This is the right wall of a lined combustion box that carries a small boiler. From the middle of the box's footprint on the deck, the lining reaches 132 mm to the right, and the roof plate's edge lies 134 mm out with its underside at 243 mm height. Front plate and rear flange stand 210 mm ahead and behind. The deck offers M6 threads 147 mm to the right, 165 mm ahead and behind. Boiler and water weigh about 50 kg, centred 19 mm to the right, so this wall carries rather more than half. All joints to the other walls must be gas-tight at about 200 °C. 300 are made a year.

About 57% of 50 kg, some 280 N, comes down on a wall 420 mm long. In 2 mm S235 that is 280 / 840 = 0.33 MPa, so welding and flatness set the thickness, not the load.

The wall is 243 mm high and stands under the roof plate with its outer face flush with the roof's edge. That puts the long joint on the outside of the box, away from the lining. Its inner face just meets the lining.

A single fold turns the bottom edge outwards into a foot that ends 158 mm from the box's middle. The bolt holes lie midway across the foot's flat part, clear of the bend, and are 8 mm for M6 to take up welding distortion. The part is laser-cut, folded, and painted with the boiler.

The part in FreeCAD (millimetres):

```python
"""Firebox side."""

import math

import FreeCAD as App
import Part
from FreeCAD import Vector

M6_CLEAR = 6.6
FIREBOX_W = 268
FIREBOX_L = 420
FIREBOX_H = 245
FIREBOX_T = 2
FIREBOX_FOOT = 24

OPENING = FIREBOX_W - 2 * FIREBOX_T
FIREBOX_BOLTS = [((FIREBOX_W + FIREBOX_FOOT + 2) / 2, j * (FIREBOX_L - 90) / 2) for j in (-1, 1)]

x = OPENING / 2
foot_end = x + FIREBOX_FOOT + FIREBOX_T
top = FIREBOX_H - FIREBOX_T

# Sheet with its foot folded outward (inside radius FIREBOX_T)
y = -FIREBOX_L / 2
bend = Vector(x + 2 * FIREBOX_T, y, 2 * FIREBOX_T)
to_mid = Vector(-math.sqrt(0.5), 0, -math.sqrt(0.5))

p1 = Vector(foot_end, y, 0)
p2 = Vector(x + 2 * FIREBOX_T, y, 0)
p3 = Vector(x, y, 2 * FIREBOX_T)
p4 = Vector(x, y, top)
p5 = Vector(x + FIREBOX_T, y, top)
p6 = Vector(x + FIREBOX_T, y, 2 * FIREBOX_T)
p7 = Vector(x + 2 * FIREBOX_T, y, FIREBOX_T)
p8 = Vector(foot_end, y, FIREBOX_T)

profile = Part.Wire([
    Part.LineSegment(p1, p2).toShape(),
    Part.Arc(p2, bend + to_mid * (2 * FIREBOX_T), p3).toShape(),
    Part.LineSegment(p3, p4).toShape(),
    Part.LineSegment(p4, p5).toShape(),
    Part.LineSegment(p5, p6).toShape(),
    Part.Arc(p6, bend + to_mid * FIREBOX_T, p7).toShape(),
    Part.LineSegment(p7, p8).toShape(),
    Part.LineSegment(p8, p1).toShape(),
])
side = Part.Face(profile).extrude(Vector(0, FIREBOX_L, 0))

holes = [
    Part.makeCylinder((M6_CLEAR + 1.4) / 2, 4 * FIREBOX_T, Vector(bx, by, -2 * FIREBOX_T))
    for bx, by in FIREBOX_BOLTS
]

result = side.cut(holes)
Part.show(result)
```
